- Closes the front of a hydraulic cylinder, houses the end of its return spring and stops the piston.
- Datum: the face that clamps the sealing ring; "ahead" is away from the cylinder.
- Sealing ring: copper, 36 x 30.2 x 2 mm.
- Cylinder thread: M30 x 1.5, from 2 to 8.6 mm behind the datum.
- Spring: 13.1 mm outside; its end rests 24.2 mm ahead of the datum.
- A steel ring, 17 mm outside, strikes the plug 9.8 mm behind the datum with up to 1,200 N.
- An outlet drilling opens 11.1 mm behind the datum, 11 to 14 mm from the axis, and must stay clear.
- Room ahead: 43 mm. Fitted with a spanner.
- 40 bar, DOT 4 inside, road salt outside, -40 to 120 °C.
- 20,000 a year.

The deep spring pocket would waste much of a turned bar. At 20,000 a year, cold forging in C10C steel forms pocket, collar and hexagon in three stations. Only the thread, the relief behind it, the seal face and the stop face are turned, and zinc plating resists the salt.

The pocket is 14.5 mm wide, which guides the 13.1 mm spring with 0.7 mm all round. Its floor is 3.3 mm thick. The 27 mm nose encloses it ahead of a 30 mm hexagon.

Pressure inside the copper ring pushes with 4.0 × 716 mm² = 2.9 kN, about 11 MPa in shear over 6 mm of engaged thread. A 38 mm collar covers the ring.

The rear end stops 1.3 mm short of the outlet drilling's face, so fluid can pass. Outside the pocket's chamfer, the striking ring bears on 38 mm²: 1,200 / 38 = 32 MPa.

The part in CadQuery (millimetres):

```python
"""End plug."""

from math import cos, radians, tan
import cadquery as cq

LEAD_IN = 1.5
PLUG_THREAD = 30
RELIEF_W = 2.5
EDGE = 0.5
COLLAR_D, COLLAR_L, COLLAR_R, PLUG_AF, PLUG_HEX_L, NOSE_D, NOSE_L, NOSE_R = 38, 5, 1, 30, 11.5, 27, 11, 1.5
PLUG_REACH, PLUG_NECK_D, POCKET_D, POCKET_L = 9.8, 27.8, 14.5, 34


def hexagon(af, length):
    """A hexagon along +Z with its corners chamfered at 30 degrees at the far end."""
    envelope = (
        cq.Workplane("XZ")
        .polyline([(0, 0), (0.6 * af, 0), (0.6 * af, length - 0.12 * af * tan(radians(30))), (0.48 * af, length), (0, length)])
        .close()
        .revolve(360, (0, 0, 0), (0, 1, 0))
    )
    return cq.Workplane("XY").polygon(6, af / cos(radians(30))).extrude(length).intersect(envelope)


tip, r = COLLAR_L + PLUG_HEX_L + NOSE_L, PLUG_THREAD / 2
plug = (
    cq.Workplane("XZ")
    .moveTo(0, -PLUG_REACH)
    .lineTo(r - 1, -PLUG_REACH)
    .lineTo(r, 1 - PLUG_REACH)
    .lineTo(r, -RELIEF_W)
    .lineTo(PLUG_NECK_D / 2, -RELIEF_W)
    .lineTo(PLUG_NECK_D / 2, 0)
    .lineTo(COLLAR_D / 2, 0)
    .lineTo(COLLAR_D / 2, COLLAR_L - COLLAR_R)
    .tangentArcPoint((-COLLAR_R, COLLAR_R))
    .lineTo(NOSE_D / 2, COLLAR_L)
    .lineTo(NOSE_D / 2, tip - NOSE_R)
    .tangentArcPoint((-NOSE_R, NOSE_R))
    .lineTo(0, tip)
    .close()
    .revolve(360, (0, 0, 0), (0, 1, 0))
)
plug = plug.union(hexagon(PLUG_AF, PLUG_HEX_L).translate((0, 0, COLLAR_L)))

pocket = (
    cq.Workplane("XZ", origin=(0, 0, -PLUG_REACH))
    .polyline([(0, 0), (POCKET_D / 2 + EDGE, 0), (POCKET_D / 2, LEAD_IN), (POCKET_D / 2, POCKET_L), (0, POCKET_L)])
    .close()
    .revolve(360, (0, 0, 0), (0, 1, 0))
)

result = plug.cut(pocket)
```
